This shaft is the hip's flexion axis in an exoskeleton leg. It turns with the thigh and winds a spiral spring outside the hip. Distances are from the thigh's middle plane.

- Thigh hub: 25.4 mm wide, centred, bore 12 mm, keyway for a 4 × 4 × 20 mm key.
- Two plain bushes, bore 12 mm, from 17.5 to 25.5 mm on each side, in cheeks whose outer faces are at 27.03 mm.
- Inboard, a 3 mm washer and an M8 locknut; tightening must not clamp the cheeks.
- Outboard, a spring strip 18 × 1.6 mm from 30.5 to 48.5 mm, innermost turn 16.4 mm across, its hook in line with the key.
- Beyond it, a bush of bore 8 mm from 48.6 to 54.1 mm.
- Loads: 3.4 kN at a bush in each step; 7.3 N m from the spring.
- Rain and dust; 40 a year.

The bushes want a hard, smooth journal, and the steps bend it. 42CrMo4 is turned, quenched and tempered at about 600 °C, ground to 11.98 mm, then nitrocarburised, oxidised and polished: a hard skin that withstands the rain. Zinc plating will not do here, as it is soft and soon wears off in the bushes.

Bending at the hub's edge: 3.4 kN × (21.5 − 12.7) mm = 30 N m. On 169 mm³ that is 177 MPa, which this steel bears easily. The keyseat, 2.5 mm deep, is the weaker place. It ends only 2.7 mm inside the hub, which slides on the shaft and may not have relieved it by there: up to 3.4 kN × (21.5 − 10) mm = 39 N m, or 231 MPa on the same 169 mm³. Each step loads and unloads it, so half of that alternates; with a notch factor of 3 for the keyseat it is 350 MPa, under this steel's fatigue limit of some 500 MPa.

The journal is 54.66 mm long, 0.6 mm more than the cheeks are wide. The washer seats on the shaft's end and the joint stays free.

Outboard, the shaft itself is the spring's arbor, 16 mm across and 21 mm long. A slot 2 mm wide and 3.5 mm deep takes the hook and is open at the outer end, so the spring slides on. A 7.96 mm journal, 7 mm long, steadies the tip in the last bush.

The model, in CadQuery:

```python
"""Hip shaft. Keyed to the thigh; its head is the arbor of the spiral spring.

Z points inboard; z = 0 is the arbor's inner face, 27.33 mm outboard of the thigh's middle plane.
"""

import math
import cadquery as cq

CHEEK = 9.53
LEAD_IN = 0.5
PIN = 12
PIN_PLAY = 0.02
PIN_THREAD = (8, 14)
CENTRE_HOLE = 2.5  # at its mouth, 60 degrees
RELIEF = (2, 0.3)  # grinding relief under the head: length, depth
THREAD_RELIEF = {8: (2.5, 6.2), 10: (2.5, 7.8)}  # length and diameter, by thread
STRUT_PIN = 8
KEY_WIDTH = 4
KEY_LENGTH = 20
KEY_SHAFT_DEPTH = 2.5
CARRIER_WIDE = 35
CHEEK_FACE = CARRIER_WIDE / 2 + CHEEK
HIP_SHANK = 2 * (CHEEK_FACE + 0.3)  # the nut seats on the shaft
ARBOR, ARBOR_LENGTH, ARBOR_SLOT, ARBOR_JOURNAL = 16, 21, (2, 3.5), 7


def spun(profile):
    """A round piece about Z from its half section (radius, z)."""
    return cq.Workplane("XZ").polyline(profile).close().revolve(360, (0, 0), (0, 1))


def pin_profile(diameter, shank, thread):
    """Half section of a pin from its threaded tip, at z = shank + thread length, to the start of its journal."""
    (m, length), r = thread, diameter / 2
    groove, root = THREAD_RELIEF[m]
    tip = shank + length
    return [(0, tip - CENTRE_HOLE * math.sqrt(0.75)), (CENTRE_HOLE / 2, tip), (m / 2 - 1, tip), (m / 2, tip - 1), (m / 2, shank + groove),
            (root / 2, shank + groove), (root / 2, shank), (r - LEAD_IN, shank), (r, shank - LEAD_IN)]


def head_profile(diameter, head):
    """The rest of it: a grinding relief and the head, below z = 0."""
    r, (across, high) = diameter / 2, head
    return [(r, RELIEF[0]), (r - RELIEF[1], RELIEF[0]), (r - RELIEF[1], 0), (across / 2, 0),
            (across / 2, 1 - high), (across / 2 - 1, -high), (0, -high)]


def keyseat():
    return (
        cq.Workplane("YZ", origin=(PIN / 2 - KEY_SHAFT_DEPTH, 0, HIP_SHANK / 2))
        .slot2D(KEY_LENGTH, KEY_WIDTH, 90)
        .extrude(KEY_WIDTH)
    )


def arbor_slot():
    low, high = -ARBOR_LENGTH - 1, -2.5
    return (
        cq.Workplane("YZ", origin=(ARBOR / 2 - ARBOR_SLOT[1], 0, (low + high) / 2))
        .slot2D(high - low + ARBOR_SLOT[0], ARBOR_SLOT[0], 90)
        .extrude(ARBOR)
    )


r, end = (STRUT_PIN - 2 * PIN_PLAY) / 2, -ARBOR_LENGTH - ARBOR_JOURNAL
journal = [(r, -ARBOR_LENGTH), (r, end + LEAD_IN), (r - LEAD_IN, end), (0, end)]
shaft = (
    spun(pin_profile(PIN - PIN_PLAY, HIP_SHANK, PIN_THREAD) + head_profile(PIN - PIN_PLAY, (ARBOR, ARBOR_LENGTH))[:-1] + journal)
    .cut(keyseat())
    .cut(arbor_slot())
)

result = shaft
```
